A wheeled stand of 55 kg has a frame of 70 mm steel tube, and at each rear corner a braked caster stands outside the bend. Take the floor point below the caster's stem as datum. The tube's centreline bends with a radius of 140 mm about a point 330 mm away, so its crown passes 190 mm from the stem, 115 mm above the floor. The stem's threaded bush is 20 mm across, and the top of its 32 mm flange is 134 mm up. As the caster swivels, its brake pedal sweeps a circle of 135 mm radius, up to 127 mm high. The part that links tube and bush carries at most half the stand's weight, 270 N at the wheel, which trails by 48 mm. It works on wet, dusty floors. Yearly need: 4,000.

Between the tube's crown and the caster's seat there is a step of only 19 mm, so a cranked strip does the job. It is 6 mm S235 plate, 80 mm wide, laser cut, folded twice by 22 degrees with 8 mm inside radius, then welded and powder coated.

The foot lies on the crown and is welded along its edges, so the tube needs no cut. The upper flat starts 128 mm from the stem, which keeps the plate more than 4 mm above the brake pedal. A 20.4 mm hole takes the bush.

The wheel's contact point can be 227 mm beyond the start of the ramp. There 270 N gives 61 Nm, or about 128 MPa on 80 x 6 mm. The steel yields at 235 MPa. A person of 80 kg standing on the corner would bend it, and I accept that limit to keep the part flat and low.

CAD program (OpenSCAD, mm):

```openscad
/*
Rear bracket.

The origin is the centre of the tube's bend, at the height of the tube's crown,
115 mm above the floor. X runs outward to the caster's stem, at x = 330.
*/

$fn = 96;

TUBE_D = 70;
TUBE_Z = 80;
BUSH_D = 20;
PLATE_T = 6;
PLATE_R = 8;
WELD_GAP = 0.2;
BRACKET_W = 80;
CASTER_H = 134;
STEM_EDGE = 30;
REAR_SLANT = 22;
REAR_FOOT = [130, 151];
REAR_STEM = 330;

eps = 0.1;

level = CASTER_H - TUBE_Z - TUBE_D / 2;
inner = PLATE_R;
outer = PLATE_R + PLATE_T;
rise = 1 - cos(REAR_SLANT);
ramp = (level - (inner + outer) * rise) / sin(REAR_SLANT);
level_x = REAR_FOOT[1] + (inner + outer) * sin(REAR_SLANT) + ramp * cos(REAR_SLANT);

function arc(centre, r, from, to, steps = 12) = [
    for (i = [0 : steps])
        let (a = from + (to - from) * i / steps)
        centre + r * [cos(a), sin(a)]
];

// side view of the bent plate, overlong at both ends
module profile() {
    foot_bend = [REAR_FOOT[1], outer];
    level_bend = [level_x, level - inner];
    start = REAR_FOOT[0] - eps;
    end = REAR_STEM + STEM_EDGE + eps;

    polygon(concat(
        // underside, from the foot up to the stem
        [[start, 0]],
        arc(foot_bend, outer, -90, -90 + REAR_SLANT),
        arc(level_bend, inner, 90 + REAR_SLANT, 90),
        [[end, level]],
        // top side, back down to the foot
        [[end, level + PLATE_T]],
        arc(level_bend, outer, 90, 90 + REAR_SLANT),
        arc(foot_bend, inner, -90 + REAR_SLANT, -90),
        [[start, PLATE_T]]
    ));
}

// top view, rounded around the stem, with the hole for the bush
module outline() {
    difference() {
        hull() {
            translate([REAR_FOOT[0], -BRACKET_W / 2])
                square([1, BRACKET_W]);
            for (side = [-1, 1])
                translate([REAR_STEM, side * (BRACKET_W / 2 - STEM_EDGE)])
                    circle(r = STEM_EDGE);
        }
        translate([REAR_STEM, 0])
            circle(d = BUSH_D + 2 * WELD_GAP);
    }
}

module rear_bracket() {
    intersection() {
        rotate([90, 0, 0])
            linear_extrude(height = BRACKET_W + 2 * eps, center = true)
                profile();
        translate([0, 0, -eps])
            linear_extrude(height = level + PLATE_T + 2 * eps)
                outline();
    }
}

rear_bracket();
```
